What the hand holds when it cranks the coffee mill: a grip that spins on a fixed steel pin, so that it does not rub in the palm.

- **Pin:** 7 mm thick, upright, with a domed head 9 mm across. Its length will be made to suit your part.
- **Crank arm:** flat, 16 mm wide, with a rounded end 7 mm beyond the pin's axis; the grip stands on it and slides round on it.
- **Room:** up to 55 mm above the arm, and up to 29 mm out from the pin's axis.

The hand pushes with about 25 N at 60 to 90 turns a minute, a few minutes a day. In a jam it is 60 N sideways and 40 N down. Hands may be damp, and the kitchen's humidity changes. The mill is of natural wood, and the grip should suit it. Yearly quantity: 10,000.

A palm wants a round top and fingers want a narrower part below, so the knob is pear-shaped: 31 mm at its widest, 23.5 mm above the arm, and 36.5 mm high. The crown is rounded to 13 mm. The flank curves in and ends in a 15 mm foot, just inside the arm's 16 mm width, so no edge overhangs at the sides to catch a finger. At the arm's end, 7 mm beyond the pin's axis, the foot does stand out, by 0.5 mm, or 0.75 mm with the play in the bore. The flank leans outward above it, so this edge is blunt, and I accept the small step.

It is beech, close-grained and hard-wearing, turned from a rod with the grain along the axis. Varnish keeps out damp and sweat.

The bore goes right through at 7.5 mm, 0.5 mm over the pin. Beech that dries and shrinks 3% across the grain closes it by about 0.2 mm, and the knob still spins. The pin's 9 mm head covers the bore and holds the knob on. Wood on plated steel needs no separate bearing here: 60 N over 7 x 36.5 mm is 0.23 MPa.

The model, in CadQuery:

```python
"""Crank knob."""

import math

import cadquery as cq

KNOB_D, KNOB_H, KNOB_FOOT, KNOB_CROWN_R, KNOB_FLANK_R, KNOB_TAPER = 31, 36.5, 15, 13, 32, 25
KNOB_BORE = 7.5

belly = (KNOB_D / 2, KNOB_H - KNOB_CROWN_R)


def flank(angle):
    """Point on the flank arc, this many degrees below the belly."""
    a = math.radians(angle)
    return (
        belly[0] - KNOB_FLANK_R * (1 - math.cos(a)),
        belly[1] - KNOB_FLANK_R * math.sin(a),
    )


crown_mid = (
    belly[0] - KNOB_CROWN_R * (1 - math.cos(math.radians(45))),
    belly[1] + KNOB_CROWN_R * math.sin(math.radians(45)),
)

result = (
    cq.Workplane("XZ")
    .moveTo(0, 0)
    .lineTo(KNOB_FOOT / 2, 0)
    .lineTo(*flank(KNOB_TAPER))
    .threePointArc(flank(KNOB_TAPER / 2), belly)
    .threePointArc(crown_mid, (belly[0] - KNOB_CROWN_R, KNOB_H))
    .lineTo(0, KNOB_H)
    .close()
    .revolve(360, (0, 0, 0), (0, 1, 0))
    .faces("<Z")
    .workplane(origin=(0, 0, 0))
    .hole(KNOB_BORE)
)
```
